Water and dirt must be kept out of a 36 W solenoid coil that works outdoors and may reach an estimated 140 °C, or 180 °C at high voltage. The enclosure surrounds a steel frame 34 mm wide, 46 mm high and 52 mm long, centred on a 20 mm tube, and is clamped along the tube between a 27 mm collar and a nut that bears between 23.8 and 25.8 mm diameter. An ISO 4400 form A plug seals on its top, 28 mm above the axis and centred 34.5 mm from the frame's inner end, where it must hold three blades and an M3 insert 4 mm across and 5 mm long; the next coil's axis is 38 mm away, the mounting plate lies 30 mm below the axis, and 16,000 are made a year.

BMC is a thermoset, so it doesn't soften at 180 °C, and it flows round the finished coil in one injection moulding.

The width is 37.5 mm, which leaves 0.5 mm to the next coil and 1.75 mm of cover beside the frame. The sides and underside lean in by 0.6° towards the outer end so the jacket leaves the mould, and the side cover thins to about 1.2 mm there. The top has no lean: a slide forms it, and it stays parallel to the axis for the plug.

Above the frame lies 5 mm of compound, the length of the insert. Each end has only 1.5 mm over the steel, so the frame backs it against the nut's clamping force. The ends open to 22 mm round the tube, inside the clamped ring. The underside is 25 mm below the axis, 5 mm clear of the plate. A shallow panel is sunk in the outer end.

The model, in FreeCAD:

```python
"""Coil jacket.

Z runs outward along the tube's axis from the jacket's inner end, which lies 1.5 mm before the frame's; Y points up.
"""

import math

import FreeCAD as App
import Part
from FreeCAD import Vector

COIL_W, COIL_L, COIL_TOP, COIL_BOTTOM, COIL_EDGE = 37.5, 55, 28, -25, 1.5
PANEL_W, PANEL_Y, PANEL_DEEP = 32, (14.5, 25.5), 0.2  # sunk in the outer end, above the nut
JACKET_HOLE, MOULD_DRAFT = 22, 0.6
SLOPE = math.tan(math.radians(MOULD_DRAFT))
SKIN, YOKE_T, YOKE_W, YOKE_H, YOKE_BEND, BLADE_SLOT = 1.5, 4, 34, 46, 2, (9, 4)
BOBBIN_L = COIL_L - 2 * (SKIN + YOKE_T)
WINDING_D, WIRE_D, CHEEKS, CHEEK_TAPER = (22.3, 34), 0.56, (1.6, 2.5), 0.3  # the thicker cheek carries the blades
SOCKET_AT, BLADE_OFF, BLADE_W, BLADE_T = 36, 9, 6.3, 0.8  # ISO 4400 form A
BLADE_PROUD, ANCHOR_D, ANCHOR_SUNK, EARTH_FOOT = 13, 2, 2.5, 7
EAR_W, EAR_TOP, TAG_Y, TAG_END = 23, YOKE_H / 2 - YOKE_T, (15.5, 18), BOBBIN_L - 0.8
LEAD_X, LEAD_SLOT, LEAD_LAP = 7, 0.8, 4  # the wire's start comes up a slot in the cheek
INSERT_D, INSERT_L = 4, 5  # M3, for the connector's centre screw


def block(x, y, z):
    """A box between pairs of coordinates."""
    return Part.makeBox(*(abs(b - a) for a, b in (x, y, z)), Vector(min(x), min(y), min(z)))


def rounded(corners, closed=True):
    """A wire along (point, radius) pairs; the corners with a radius are square."""
    edges = []
    for i, (point, radius) in enumerate(corners):
        before = corners[i - 1][0]
        after, next_radius = corners[(i + 1) % len(corners)]
        back = (before - point).normalize() * radius
        ahead = (after - point).normalize() * radius
        if radius:
            middle = point + (back + ahead) * (1 - math.sqrt(0.5))
            edges.append(Part.Arc(point + back, middle, point + ahead).toShape())
        if closed or i < len(corners) - 1:
            end = after + (point - after).normalize() * next_radius
            edges.append(Part.LineSegment(point + ahead, end).toShape())
    return Part.Wire(edges)


WINDOW = (CHEEKS[0], BOBBIN_L - CHEEKS[1])
EAR_AT = WINDOW[1] + CHEEK_TAPER


def lead_slot(top):
    """The way out for the wire's start, in the thick cheek."""
    low = math.sqrt((WINDING_D[0] / 2 + WIRE_D) ** 2 - (LEAD_X - LEAD_SLOT / 2) ** 2)
    return block((-LEAD_X - LEAD_SLOT / 2, LEAD_SLOT / 2 - LEAD_X), (low, top), (WINDOW[1], WINDOW[1] + LEAD_SLOT))


def make_leads():
    """The winding's start and its finish each rise to the foot of a blade, and end there in a bead of solder."""
    tag_x, tag_y = BLADE_OFF - BLADE_T / 2, sum(TAG_Y) / 2
    parts = [lead_slot(tag_y + WIRE_D)]  # the start is sleeved, and fills its slot
    for side, z in ((-1, WINDOW[1] + LEAD_SLOT / 2), (1, WINDOW[1] - 1)):
        start = Vector(side * LEAD_X, TAG_Y[0] - 1, z)
        lead = rounded([
            (start, 0),
            (Vector(side * LEAD_X, tag_y, z), WIRE_D),
            (Vector(side * (tag_x - WIRE_D), tag_y, z - 3), 0),
        ], closed=False)
        section = Part.Wire([Part.Circle(start, Vector(0, 1, 0), WIRE_D / 2).toShape()])
        parts.append(lead.makePipeShell([section], True, False))
        parts.append(block((side * (tag_x - 2 * WIRE_D), side * tag_x), (tag_y - WIRE_D, tag_y + WIRE_D),
                           (z - 2.5 - LEAD_LAP, z - 2.5)))
    return parts


def make_bobbin():
    """The bobbin, wound full and with its bore filled."""
    barrel = Part.makeCylinder(WINDING_D[1] / 2, BOBBIN_L)
    ear = block((-EAR_W / 2, EAR_W / 2), (0, EAR_TOP), (EAR_AT, BOBBIN_L))
    return barrel.fuse(ear).removeSplitter().cut(lead_slot(EAR_TOP))


def make_yoke_half():
    """An angle: its plate lies on Z = 0, its leg runs along Z. Two of them make the frame."""
    top, end, x = YOKE_H / 2, YOKE_T + BOBBIN_L, -YOKE_W / 2
    angle = rounded([
        (Vector(x, -top, 0), 0),
        (Vector(x, top, 0), YOKE_BEND + YOKE_T),
        (Vector(x, top, end), 0),
        (Vector(x, top - YOKE_T, end), 0),
        (Vector(x, top - YOKE_T, YOKE_T), YOKE_BEND),
        (Vector(x, -top, YOKE_T), 0),
    ])
    yoke = Part.Face(angle).extrude(Vector(YOKE_W, 0, 0))
    # the blades pass through
    r, y = BLADE_SLOT[1] / 2, top - YOKE_T
    low = SOCKET_AT - SKIN - BLADE_SLOT[0] / 2 + r
    high = SOCKET_AT - SKIN + BLADE_SLOT[0] / 2 - r
    for x in (-BLADE_OFF, BLADE_OFF):
        slot = Part.Wire([
            Part.LineSegment(Vector(x + r, y, low), Vector(x + r, y, high)).toShape(),
            Part.Arc(Vector(x + r, y, high), Vector(x, y, high + r), Vector(x - r, y, high)).toShape(),
            Part.LineSegment(Vector(x - r, y, high), Vector(x - r, y, low)).toShape(),
            Part.Arc(Vector(x - r, y, low), Vector(x, y, low - r), Vector(x + r, y, low)).toShape(),
        ])
        yoke = yoke.cut(Part.Face(slot).extrude(Vector(0, YOKE_T, 0)))
    return yoke


TAG_L, (TAG_LOW, TAG_HIGH) = SKIN + YOKE_T + TAG_END - SOCKET_AT, (y - COIL_TOP for y in TAG_Y)
BLADE = [(BLADE_W / 2, BLADE_PROUD), (-BLADE_W / 2, BLADE_PROUD), (-BLADE_W / 2, TAG_HIGH),
         (-TAG_L, TAG_HIGH), (-TAG_L, TAG_LOW), (BLADE_W / 2, TAG_LOW)]


def make_blade():
    outline = Part.makePolygon([Vector(x, y, -BLADE_T / 2) for x, y in BLADE + BLADE[:1]])
    blade = Part.Face(outline).extrude(Vector(0, 0, BLADE_T))
    return blade.cut(Part.makeCylinder(ANCHOR_D / 2, BLADE_T, Vector(0, -ANCHOR_SUNK, -BLADE_T / 2)))


EARTH_Y = YOKE_H / 2 - COIL_TOP


def make_earth_blade():
    t, x = BLADE_T / 2, -BLADE_W / 2
    angle = rounded([
        (Vector(x, EARTH_Y, t), 2 * BLADE_T),
        (Vector(x, EARTH_Y, t - EARTH_FOOT), 0),
        (Vector(x, EARTH_Y + BLADE_T, t - EARTH_FOOT), 0),
        (Vector(x, EARTH_Y + BLADE_T, -t), BLADE_T),
        (Vector(x, BLADE_PROUD, -t), 0),
        (Vector(x, BLADE_PROUD, t), 0),
    ])
    blade = Part.Face(angle).extrude(Vector(BLADE_W, 0, 0))
    hole = Part.makeCylinder(ANCHOR_D / 2, BLADE_T, Vector(0, EARTH_Y, t - EARTH_FOOT + ANCHOR_SUNK), Vector(0, 1, 0))
    return blade.cut(hole)  # it takes the solder


IN_BOBBIN = Vector(0, 0, SKIN + YOKE_T)
IN_YOKES = [App.Placement(Vector(0, 0, SKIN), App.Rotation()),
            App.Placement(Vector(0, 0, COIL_L - SKIN), App.Rotation(Vector(1, 0, 0), 180))]
IN_BLADES = [App.Placement(Vector(side * BLADE_OFF, COIL_TOP, SOCKET_AT), App.Rotation(Vector(0, 1, 0), 90))
             for side in (-1, 1)]
IN_EARTH = Vector(0, COIL_TOP, SOCKET_AT - BLADE_OFF)


def coil_inserts():
    """All that stands in the jacket's mould."""
    return [
        *(shape.translated(IN_BOBBIN) for shape in [make_bobbin(), *make_leads()]),
        *(make_yoke_half().transformed(at.toMatrix()) for at in IN_YOKES),
        *(make_blade().transformed(at.toMatrix()) for at in IN_BLADES),
        make_earth_blade().translated(IN_EARTH),
        Part.makeCylinder(INSERT_D / 2, INSERT_L, Vector(0, COIL_TOP - INSERT_L, SOCKET_AT), Vector(0, 1, 0)),
    ]


def coil_block():
    # The jacket's outside narrows outward for draft, all but the connector's face
    sections = []
    for z, lean in ((0, 0), (COIL_L, COIL_L * SLOPE)):
        x = COIL_W / 2 - lean
        sections.append(rounded([
            (Vector(-x, COIL_BOTTOM + lean, z), COIL_EDGE),
            (Vector(x, COIL_BOTTOM + lean, z), COIL_EDGE),
            (Vector(x, COIL_TOP, z), COIL_EDGE),
            (Vector(-x, COIL_TOP, z), COIL_EDGE),
        ]))
    body = Part.makeLoft(sections, True, True)
    body = body.makeFillet(COIL_EDGE - 0.3, [e for e in body.Edges if e.CenterOfMass.z > COIL_L - 0.01])
    return body.cut(block((-PANEL_W / 2, PANEL_W / 2), PANEL_Y, (COIL_L - PANEL_DEEP, COIL_L)))


holes = [Part.makeCylinder(JACKET_HOLE / 2, SKIN, Vector(0, 0, end)) for end in (0, COIL_L - SKIN)]
jacket = coil_block().cut(holes + coil_inserts()).removeSplitter()

result = max(jacket.Solids, key=lambda solid: solid.Volume)  # the rooms that the inserts shut in stay empty
Part.show(result)
```
